- Closes the belt drive on the side of a robot's wrist against spray and dust, IP54.
- Datum: the flat joint face, z outward. Its outline is two arcs joined by tangents: radius 62 at (0, 0) and radius 69 at (168, 0).
- Ten M4 threads, 5.5 mm inside the arcs: around the first at 95, 150, 210 and 265°, around the second at -90, -30, 30 and 90°; two more at (84, ±60).
- Inside: pulleys at x = 18 and x = 168, belt out to 25 mm from each axis. The second shaft ends at z = 41. A motor plate near the first pulley is 62 mm wide and 5 mm thick, with corners of radius 8, and reaches out to x = -38 when the belt is tightened. The reducer's flange round the second shaft is 104 mm across and ends at z = 8, its screw heads at z = 12.
- Comes off for belt service, and a hose may rub over it.
- 400 a year.

The hose calls for a smooth crown and the seal for a stiff rim, so the cover is a shallow A356 shell, sand cast. Sheet bent on a brake wouldn't give the rounded edge, and 400 a year is few for a drawing tool.

The crown is 47 mm high with a 4 mm wall. Its ceiling is at 43 mm, 2 mm above the shaft's end. The upper edge is rounded at 23.5 mm, so the hose finds no corner.

The crown is set in by 11 mm, which leaves a rim for the screws and a bead of liquid gasket. The rim is 4.5 mm thick once its joint face is milled, and is spot-faced to 3 mm under each screw head. The joint face is milled flat in one pass. Draft lets the shell leave the sand without a separate core.

The model, in FreeCAD:

```python
"""Belt cover. z = 0 is the joint face, z outward; x runs 627 ahead of the brief's, so the arcs' centres lie at x = 627 and 795."""

import math
import FreeCAD as App
import Part
from FreeCAD import Vector

FOREARM_L = 795
STOCK = 3
DRAFT = 1.5
CLEAR = {3: 3.4, 4: 4.5, 5: 5.5, 6: 6.6, 8: 9, 10: 11, 12: 13.5, 16: 18}
WRIST_X = 546
FORK_HUB_R = 69
FORK_BACK_R = 62
FORK_BACK_X = 627
COVER_RIM = 11
COVER_WALL = 4
COVER_FLANGE = 3
BELT_COVER_H = 47


def polar(r, angle):
    return r * math.cos(math.radians(angle)), r * math.sin(math.radians(angle))


def tangents(circles, inset=0):
    """The straight sides round circles (x, y, r) that are listed anticlockwise."""
    sides = []
    for (x, y, r), (u, v, s) in zip(circles, circles[1:] + circles[:1]):
        out = math.degrees(math.atan2(v - y, u - x) - math.acos((r - s) / math.hypot(u - x, v - y)))
        sides.append((Vector(x, y, 0) + Vector(*polar(r - inset, out), 0), Vector(u, v, 0) + Vector(*polar(s - inset, out), 0)))
    return sides


def outline(circles, inset, z):
    sides = tangents(circles, inset)
    edges = []
    for (a, b), (c, _), (x, y, r) in zip(sides, sides[1:] + sides[:1], circles[1:] + circles[:1]):
        middle = Vector(x, y, 0) + Vector(c.y - b.y, b.x - c.x, 0).normalize() * (r - inset)
        edges.append(Part.LineSegment(a, b).toShape())
        edges.append(Part.Arc(b, middle, c).toShape())
    wire = Part.Wire(edges)
    wire.translate(Vector(0, 0, z))
    return wire


def slab(z, circles, up, edge=0, inset=0):
    """An outline drawn up from a parting at z with draft; edge rounds its far rim."""
    lean = math.tan(math.radians(DRAFT))
    solid = Part.makeLoft([outline(circles, inset, z), outline(circles, inset + up * lean, z + up)], True, True)
    if edge:
        solid = solid.makeFillet(edge, [e for e in solid.Edges if abs(e.CenterOfMass.z - z - up) < 0.01])
    return solid


FORK = [(FORK_BACK_X, 0, FORK_BACK_R), (FOREARM_L, 0, FORK_HUB_R)]
COVER_SCREWS = [Vector(x + u, v, 0) for (x, _, r), angles in zip(FORK, ((95, 150, 210, 265), (-90, -30, 30, 90))) for u, v in (polar(r - COVER_RIM / 2, a) for a in angles)]
COVER_SCREWS += [Vector((FORK_BACK_X + FOREARM_L) / 2, side * ((FORK_BACK_R + FORK_HUB_R - COVER_RIM) / 2), 0) for side in (1, -1)]
FORK_SPAN = (FOREARM_L + FORK_HUB_R + WRIST_X) / 2, FOREARM_L + FORK_HUB_R - WRIST_X + 14, 2 * FORK_HUB_R + 8

high = BELT_COVER_H
parting = -2

# The casting's outer shape
flange_up = COVER_FLANGE + 3.5
outer = slab(parting, FORK, flange_up)
outer = outer.fuse(slab(parting, FORK, high + 2, edge=high / 2, inset=COVER_RIM)).removeSplitter()

# The sharp hollow edges, where the dome runs into the flange
flange_top = [f for f in outer.Faces if abs(f.CenterOfMass.z - parting - flange_up) < 0.01][0]
inside_corners = min(flange_top.Wires, key=lambda w: w.Length).Edges
outer = outer.makeFillet(2, inside_corners)

# The room that the mould's sand keeps free
room = slab(-3, FORK, high - COVER_WALL + 3, edge=high / 2 - COVER_WALL, inset=COVER_RIM + COVER_WALL)
cover = outer.cut(room)

# sealing face
middle_x, long, wide = FORK_SPAN
cover = cover.cut(Part.makeBox(long, wide, 2, Vector(middle_x - long / 2, -wide / 2, -2)))

# screw holes, and seats for the screws
for p in COVER_SCREWS:
    cover = cover.cut(Part.makeCylinder(CLEAR[4] / 2, COVER_FLANGE + 2, p))
    cover = cover.cut(Part.makeCylinder(8.5 / 2, STOCK, p + Vector(0, 0, COVER_FLANGE)))

result = cover.removeSplitter()
Part.show(result)
```
